To put a 132 kHz signal on a solar cable that carries 20 A DC, a magnetic ring surrounds the uncut 5.7 mm cable and bears 34 turns of 0.5 mm wire in a single layer, which with tape adds 0.7 mm to every surface. The winding should come to about 370 µH and keep that value at full current. With the cable's axis as datum, the next cable's jacket begins 11.5 mm away and the end stops stand 22.8 mm apart; the cable is threaded through after winding, the surroundings reach −40 to 65 °C, and 80,000 rings are used a year.

Direct current decides the material. A ring 19 mm outside and 10 mm inside has an effective path of 44 mm, so 20 A gives 454 A/m. In pressed Fe-Si-Al powder of permeability 125 that is 0.07 T, and 0.10 T at the bore, well short of saturation. The gaps spread between the grains hold the inductance nearly steady.

A length of 20 mm gives 90 mm² of section, and 34 turns on it, which count squared, give about 370 µH. Wound, the ring measures 20.4 mm across and 21.4 mm long, which clears the next cable by 1.3 mm and fits between the stops. The bore still leaves 8.6 mm for threading the cable.

The plain ring presses along its axis without undercuts and is then annealed. Its edges are rounded 0.8 mm, and a 0.1 mm epoxy coat keeps the powder from cutting the wire's enamel.

The model, in FreeCAD:

```python
"""Ring core."""

import FreeCAD as App
import Part
from FreeCAD import Vector

CORE_OD = 19
CORE_ID = 10
CORE_L = 20
CORE_EDGE = 0.8

base = Vector(0, 0, -CORE_L / 2)
core = Part.makeCylinder(CORE_OD / 2, CORE_L, base).cut(
    Part.makeCylinder(CORE_ID / 2, CORE_L, base)
)
rims = [e for e in core.Edges if isinstance(e.Curve, Part.Circle)]
core = core.makeFillet(CORE_EDGE, rims)

result = core
Part.show(result)
```
